- Keeps grease in and grit out of a suspension ball joint, between its housing and a stud that spins and tilts up to 22°.
- Datum: the housing's flange face, positive toward the knuckle. The pivot is at -6.
- Housing: groove 45 mm across from 0 to 7.1, then a bead 48.5 mm across to 8.5.
- Stud: land 20.7 mm across from 17 to the knuckle's face at 23, with a 23.5 mm shoulder below it. The stud turns inside the seal.
- Clamping rings of 1.5 mm wire: two turns, 3.1 mm wide, 47.5 mm bore, at the housing; one turn, 24.1 mm bore, at the stud.
- It is fitted over the stud before the knuckle is.
- -40 to 80 °C, water, salt, ozone, grease; 100,000 a year.

Chloroprene stands weather and grease, and stretches enough to be stripped from a one-piece mandrel: the 50 mm inside has to pass the 44 mm rim, a 14% stretch. Compression moulding suits the shape.

Tilt needs spare length, so the boot is 30 mm high in a 23 mm space. The knuckle pushes the collar 7 mm down and the 53 mm dome bulges. A 1.5 mm wall folds easily; I still expect about 15% stretch at 22°, to be tested.

Both bores are 1 mm smaller than their seats, 44 on 45 and 19.7 on 20.7. Outside, each has a groove for its ring, over 1.9 mm of rubber at the rim and 2.35 at the collar. The collar is 6 mm long and fills the land between shoulder and knuckle. Two small grooves in its bore keep grease where the stud turns, and a thin lip, 28 mm across, lies on the knuckle to keep dirt out.

CAD program (FreeCAD, mm):

```python
"""Boot."""

import math
import FreeCAD as App
import Part
from FreeCAD import Vector

GAUGE_D, GAUGE_Z, CONE_TAPER = 20, 35.5, 1 / 10  # the stud's cone, which mates with the knuckle's seat: taper 1:10, 20 mm at the gauge line; GAUGE_Z and CONE_Z run from the pivot, all other heights from the boot's rim
CONE_Z = 28.5  # the cone runs on under the boot's collar, to the land
GROOVE_D, GROOVE_W = 45, 7.1  # takes the boot's rim
BEAD_D = 48.5
BOOT_WALL = 1.5
BOOT_SQUEEZE = 0.5  # each collar is so much tighter, a side, than what it seals on
RIM_D, RIM_H, LARGE_GROOVE_D, LARGE_GROOVE_W = 51.5, 2.7, 47.8, 3.2
DOME_D, DOME_START, DOME_SHOULDER, DOME_FILLET, SEAM_H = 53, 8.5, 12.8, 4, 0.15
COLLAR_D, COLLAR_Z, SMALL_GROOVE_D, SMALL_GROOVE_W, COLLAR_FACE = 26, 25.3, 24.4, 1.7, 28.7
COLLAR_ROOT = 24
GREASE_R, GREASE_DEPTH, GREASE_PITCH = 0.5, 0.25, 1.6  # two grooves keep grease where the stud turns in the collar
DUST_LIP_D, DUST_LIP_W, BOOT_H, BOOT_EDGE = 28, 1.6, 30, 0.5


def tan(degrees):
    return math.tan(math.radians(degrees))


def polar(radius, degrees):
    return Vector(radius * math.cos(math.radians(degrees)), 0, radius * math.sin(math.radians(degrees)))


def fillet(before, corner, after, radius):
    """The start, middle and end of the arc that rounds a corner."""
    to_before, to_after = (before - corner).normalize(), (after - corner).normalize()
    half = to_before.getAngle(to_after) / 2
    reach = radius / math.tan(half)
    middle = corner + (to_before + to_after).normalize() * (radius / math.sin(half) - radius)
    return corner + to_before * reach, middle, corner + to_after * reach


LAND_D = GAUGE_D + CONE_TAPER * (GAUGE_Z - CONE_Z)

rim_bore_r, collar_bore_r = GROOVE_D / 2 - BOOT_SQUEEZE, LAND_D / 2 - BOOT_SQUEEZE
large_top, small_top = RIM_H + LARGE_GROOVE_W, COLLAR_Z + SMALL_GROOVE_W
slope = math.degrees(math.atan2((DOME_D - COLLAR_D) / 2, COLLAR_Z - DOME_SHOULDER))
inner_r, inner_shoulder = DOME_D / 2 - BOOT_WALL, DOME_SHOULDER - BOOT_WALL * tan(slope / 2)
rim = [(RIM_D / 2, 0), (RIM_D / 2, RIM_H), (LARGE_GROOVE_D / 2, RIM_H), (LARGE_GROOVE_D / 2, large_top), (RIM_D / 2 - BOOT_EDGE, large_top)]
dome = [(DOME_D / 2, DOME_START), (DOME_D / 2, DOME_SHOULDER)]
collar = [(COLLAR_D / 2, COLLAR_Z), (SMALL_GROOVE_D / 2, COLLAR_Z), (SMALL_GROOVE_D / 2, small_top), (COLLAR_D / 2, small_top)]
lip = [(DUST_LIP_D / 2, COLLAR_FACE), (DUST_LIP_D / 2, BOOT_H), (DUST_LIP_D / 2 - DUST_LIP_W, BOOT_H), (DUST_LIP_D / 2 - DUST_LIP_W - BOOT_EDGE, COLLAR_FACE)]
bore = [(collar_bore_r, COLLAR_FACE), (collar_bore_r, COLLAR_ROOT), (inner_r - (COLLAR_ROOT - inner_shoulder) * tan(slope), COLLAR_ROOT)]
inside = [(inner_r, inner_shoulder), (inner_r, DOME_START)]
shoulder = Vector(DOME_D / 2 - DOME_FILLET, 0, DOME_SHOULDER - DOME_FILLET * tan(slope / 2))  # centre of the dome's upper fillet
seam_angle = 2 * math.degrees(math.asin(SEAM_H / 2 / DOME_FILLET))  # from the seam's middle to its edge
seam_start = shoulder + polar(DOME_FILLET, slope / 2 - seam_angle)
seam_top = shoulder + polar(DOME_FILLET + SEAM_H, slope / 2)
seam_end = shoulder + polar(DOME_FILLET, slope / 2 + seam_angle)
grease_x, grease_z = collar_bore_r + GREASE_DEPTH - GREASE_R, (COLLAR_ROOT + COLLAR_FACE) / 2
outline = [(rim_bore_r, 0), *rim, *dome, *collar, *lip, *bore, *inside, (BEAD_D / 2, GROOVE_W), (rim_bore_r, GROOVE_W)]

# The rim seals in the housing's groove, the collar on the stud, and the dust lip against the knuckle.
# The knuckle pushes the collar 7 mm down, onto the stud's land and shoulder, and the dome bulges: that is its slack for the tilt.
radii = dict.fromkeys(dome, DOME_FILLET)
radii.update(dict.fromkeys(inside, DOME_FILLET - BOOT_WALL))
radii.update(dict.fromkeys([*rim, *lip[:3], *bore, (BEAD_D / 2, GROOVE_W)], BOOT_EDGE))

points = [Vector(r, 0, z) for r, z in outline]
arcs = [
    fillet(points[i - 1], points[i], points[(i + 1) % len(points)], radii.get(corner, 0))
    for i, corner in enumerate(outline)
]
curves = []
for i, (start, middle, end) in enumerate(arcs):
    curves.append(Part.LineSegment(arcs[i - 1][2], start))
    if outline[i] == dome[1]:
        curves.append(Part.Arc(start, shoulder + polar(DOME_FILLET, slope / 4), seam_start))
        curves.append(Part.Arc(seam_start, seam_top, seam_end))
        curves.append(Part.Arc(seam_end, shoulder + polar(DOME_FILLET, slope * 3 / 4), end))
    elif outline[i] in radii:
        curves.append(Part.Arc(start, middle, end))
section = Part.Face(Part.Wire([curve.toShape() for curve in curves]))

grease = [
    Part.Face(Part.Wire(Part.makeCircle(GREASE_R, Vector(grease_x, 0, z), Vector(0, -1, 0))))
    for z in (grease_z - GREASE_PITCH / 2, grease_z + GREASE_PITCH / 2)
]
section = section.cut(grease).Faces[0]

result = section.revolve(Vector(0, 0, 0), Vector(0, 0, 1), 360)
Part.show(result)
```
